- Closes the dry end of a drum in which a wafer chuck retracts, and holds one end of the bellows that seals the moving spindle.
- Datum: the spindle's axis and the cover's wet face.
- Spindle housing: a 104 mm barrel that slides 105 mm through the cover without touching.
- Drum: an end ring of 236 mm outside and 211 mm bore, with six M4 threads on a 223 mm circle and a 1.5 mm gasket.
- Bellows, on the wet side: flange 150 mm outside, 108 mm bore, with six holes on a 136 mm circle, turned 30° from the drum's. Tapped half-rings behind the flange take M4 screws from the dry side.
- Screw heads are 2.2 mm high. At full feed a plate on the head comes within 10 mm of the datum face.
- A table passes 120 mm below the axis.
- Water and slurry on one side, rails on the other. Build rate: 40 a year.

The cover is a flat ring with two bolt circles, one for the drum and one for the bellows.

- **Material and process:** 304 stainless sheet, 3.04 mm, cut flat with all its holes and passivated. The wet side needs stainless, and a flat part needs no further machining.
- **Bore:** 110 mm, which leaves 3 mm all round the sliding barrel. The bellows does the sealing, so the cover need not fit closely.
- **Outside:** 236 mm, the same as the drum's ring. The gasket is covered to its edge, and 2 mm remains above the table.
- **Holes:** twelve of 4.5 mm, six on 223 mm and six on 136 mm. All the screws go in from the dry side, so the bellows can be fitted to the cover first and the cover then screwed to the drum.
- **Thickness:** sheet and screw heads together take 3.04 + 2.2 = 5.2 mm of the 10 mm at full feed, which leaves 4.8 mm.

The part in CadQuery (millimetres):

```python
"""Drum cover."""

import cadquery as cq

PLATE = 3.04
DRUM_D = 236
DRUM_PCD = 223
QUILL_D = 104
BELLOWS_PCD = 136

od = DRUM_D
inner = QUILL_D + 6
t = PLATE
hole = 4.5

result = (
    cq.Workplane("XY")
    .circle(od / 2)
    .circle(inner / 2)
    .extrude(t)
    .cut(cq.Workplane("XY").polarArray(DRUM_PCD / 2, 0, 360, 6).circle(hole / 2).extrude(t))
    .cut(cq.Workplane("XY").polarArray(BELLOWS_PCD / 2, 30, 360, 6).circle(hole / 2).extrude(t))
)
```
